In a pipetting robot each channel's cassette rides along a rail. This piece joins cassette and rail carriage, and the cassette must come off after two screws. 300 are needed a year.

Datum: carriage face x = 0, cassette's middle plane y = 0, carriage's middle height z = 0. Travel is along y.

- Carriage: 27 high, M3 threads 3.5 deep at y = -15 and 5, z = ±10.
- Cassette: begins at x = 5.5. Its 6 mm web (y = ±3) has M4 threads at x = 11, z = ±7, and an open pocket on the -y side, ending at x = 16.5.
- Neighbouring cassettes, 17.5 thick, stand at 18 pitch. Beyond x = 5.5 stay within y = ±8.75.
- Another channel's joining piece passes below z = -16.5.
- Load: 8 N along y, 294 below z = 0, when a plate is gripped.

8 N at 294 mm is 2.4 N m, small for metal but enough to tilt a loose joint, so I want broad faces. The saddle is milled from aluminium in two set-ups: a plate on the carriage with a tongue standing out of it.

The plate is 5 thick, 32 x 27, and leaves 0.5 to the cassettes that pass in front. Its four M3 screws are countersunk, since a raised head would strike them. Spread at 14 mm radius, they carry about 42 N each from that moment.

The tongue is 5.75 thick. It fills the pocket from the web to y = -8.75, flush with the cassette's side, and runs the full 27 height. Two countersunk M4 screws pass through it into the web; with these out, the cassette comes away and the carriage stays on its rail. The tongue stands between the two rows of carriage screws, so all four can be driven.

The model, in build123d:

```python
"""High saddle. The brief's datum lies at x = -74, y = 0, z = 567 here; the axes point the same way."""

from typing import NamedTuple
from build123d import *

RIGHT = (1, 0, 0)
LEFT = (-1, 0, 0)
BACK = (0, 1, 0)
BOTH = (-1, 1)
CUT = Mode.SUBTRACT
HOME = Location()


def grid(first, second):
    return [(a, b) for a in first for b in second]


def row(count, pitch, middle=0):
    return [middle + (k - (count - 1) / 2) * pitch for k in range(count)]


def about(middle, *offsets):
    return [middle + side * offset for offset in offsets for side in BOTH]


CLEAR = {2: 2.4, 2.5: 2.9, 3: 3.4, 4: 4.5, 5: 5.5, 6: 6.6, 8: 9}
COUNTERBORE = {2: 4.4, 3: 6.5, 4: 8.2}
SUNK = "ISO10642"


class Rail(NamedTuple):
    """A profile rail and its carriage, by the catalogue."""
    width: float
    height: float
    pitch: float
    m: float
    sink: float
    top: float
    gap: float
    wide: float
    long: float
    along: float
    across: float
    deep: float

    def holes(self, length):
        return row(int((length - 12) // self.pitch) + 1, self.pitch)

    def bolts(self):
        return grid(about(0, self.along / 2), about(0, self.across / 2))


MINI_12 = Rail(12, 8, 25, 3, 4.5, 13, 3, 27, 34.7, 15, 20, 3.5)
MINI_12_LONG = MINI_12._replace(long=45.4, along=20)
HALF_T = 17.5 / 2
SPREAD_SEAT = -87
SADDLES = {"low": (14, 537), "high": (-5, 567)}  # the middle of the carriage, along the row and in height; two cassettes of one side have a rail each
SADDLE_X, SADDLE_T, WEB = SPREAD_SEAT + MINI_12_LONG.top, 5, 3
CASSETTE_X = (SADDLE_X + SADDLE_T + 0.5, -45)
RELIEF_X = -57.5


class Screws(NamedTuple):
    """A set of like screws. heads: where each bears; way: from head to tip; grip: what it passes before it bites; sunk: its counterbore."""
    kind: str
    m: float
    length: float
    grip: float
    way: tuple
    heads: list
    sunk: float = 0

    def nuts(self, frame=HOME, behind=0):
        return [frame * facing(Vector(head) + Vector(self.way) * (self.grip + behind), self.way) for head in self.heads]

    def places(self, *frames):
        return [frame * facing(head, -Vector(self.way)) for frame in frames or [HOME] for head in self.heads]


def facing(point, way):
    """A place at the point, with its z along the way."""
    way = Vector(way)
    return Location(Plane(point, x_dir=BACK if abs(way.X) > 0.9 else RIGHT, z_dir=way))


def block(x0, x1, y0, y1, z0, z1, mode=Mode.ADD):
    with Locations(((x0 + x1) / 2, (y0 + y1) / 2, (z0 + z1) / 2)):
        Box(abs(x1 - x0), abs(y1 - y0), abs(z1 - z0), mode=mode)


def rods(points, way, d, length, mode=Mode.ADD):
    with Locations(*[facing(point, way) for point in points]):
        Cylinder(d / 2, length, align=(Align.CENTER, Align.CENTER, Align.MIN), mode=mode)


def drill(points, way, d, depth):
    rods(points, way, d, depth, CUT)


def clearance(*sets):
    """The holes that screws pass, with their countersinks and counterbores."""
    for s in sets:
        drill(s.heads, s.way, CLEAR[s.m], s.grip)
        if s.kind == SUNK:
            with Locations(*[facing(head, s.way) for head in s.heads]):
                Cone(1.12 * s.m, CLEAR[s.m] / 2, 1.12 * s.m - CLEAR[s.m] / 2, align=(Align.CENTER, Align.CENTER, Align.MIN), mode=CUT)
        if s.sunk:
            drill(s.heads, -Vector(s.way), COUNTERBORE[s.m], s.sunk)


SADDLE_SCREWS = {name: Screws(SUNK, 3, 8, SADDLE_T, LEFT, [(SADDLE_X + SADDLE_T, y + a, z + b) for a, b in MINI_12_LONG.bolts()]) for name, (y, z) in SADDLES.items()}
CASSETTE_SCREWS = {name: Screws(SUNK, 4, 12, HALF_T - WEB, BACK, [((CASSETTE_X[0] + RELIEF_X) / 2, -HALF_T, b) for b in about(z, 7)]) for name, (_, z) in SADDLES.items()}
name = "high"

(y, z), half = SADDLES[name], MINI_12_LONG.wide / 2
with BuildPart() as part:
    block(SADDLE_X, SADDLE_X + SADDLE_T, min(y - 16, -HALF_T), y + 16, *about(z, half))
    block(SADDLE_X, RELIEF_X, -HALF_T, -WEB, *about(z, half))
    clearance(SADDLE_SCREWS[name], CASSETTE_SCREWS[name])

result = part.part
```
